To look down the faces of upright plates, a small inspection camera must lean up to 35° to either side of plumb and then stay there; this plate gives it that tilt. All sizes count from the tilt axis: the flat slider behind has a 6 mm dowel standing 6 mm proud on the axis and an M4 thread 27 mm to either side, and the camera's mounting plate in front covers the axis and has two M4 threads, 8 mm deep and 20 mm apart, 7 mm above it. It is moved only at commissioning, in clean-room air above wafers, and must then hold against a fitter's 120 N down on the camera, up to 28 mm beside the axis; the next head stands 96 mm away, and 600 plates are needed a year.

The lean makes 120 x 0.028 = 3.4 N m about the dowel, and friction has to hold it. Two M4 screws at 3 kN each, 27 mm out, hold 2 x 0.1 x 3,000 x 0.027 = 16.2 N m.

I mill the plate from 6061-T6, 74 x 44 x 8 mm, and anodise it. The two arc slots are 4.5 mm wide and run 34.5° each way; the screws' play gives the last half degree. At full lean the 9 mm washers reach 15.5 + 4.5 = 20 mm above or below the axis, so the 44 mm height still carries them fully.

The dowel turns in a 6.1 mm hole. At 8 mm thick, the plate keeps the dowel's end 2 mm short of the camera's plate. The two screws for that plate come from the back, their heads sunk 4.5 mm deep, because the back must lie and turn flat on the slider.

CAD program (build123d, mm):

```python
"""Swivel plate."""

from build123d import *

LEAN_MOST = 35
HEAD_L, HEAD_H, HEAD_R = 74, 44, 3
SWIVEL_T = 8
ARC_R = 27
DOWEL_D = 6
DOWEL_PLAY = 0.1
CAMERA_PLATE_HOLES = 20
CAMERA_RISE = 7
CLEAR = {3: 3.4, 4: 4.5, 5: 5.5, 6: 6.6, 8: 9}
SINK = {3: 6.5, 4: 8, 5: 10, 6: 11}
SINK_DEPTH = {3: 3.5, 4: 4.5, 5: 5, 6: 4.5}


def counterbored(d):
    """Clearance holes at the current locations, sunk for a cap screw's head."""
    CounterBoreHole(CLEAR[d] / 2, SINK[d] / 2, SINK_DEPTH[d])


def pair(apart, x=0, y=0, z=0):
    return Locations((x - apart / 2, y, z), (x + apart / 2, y, z))


def underside(z=0):
    return Plane((0, 0, z), x_dir=(1, 0, 0), z_dir=(0, 0, -1))


span = LEAN_MOST - 0.5  # the screws' play in the slots gives the rest
with BuildPart() as part:
    with BuildSketch():
        RectangleRounded(HEAD_L, HEAD_H, HEAD_R)
        with BuildLine(mode=Mode.PRIVATE):
            arc = CenterArc((0, 0), ARC_R, -span, 2 * span)
        with PolarLocations(0, 2):
            SlotArc(arc, CLEAR[4], mode=Mode.SUBTRACT)
    extrude(amount=SWIVEL_T)
    Hole((DOWEL_D + DOWEL_PLAY) / 2)
    with Locations(underside()), pair(CAMERA_PLATE_HOLES, y=-CAMERA_RISE):
        counterbored(4)

result = part.part
```
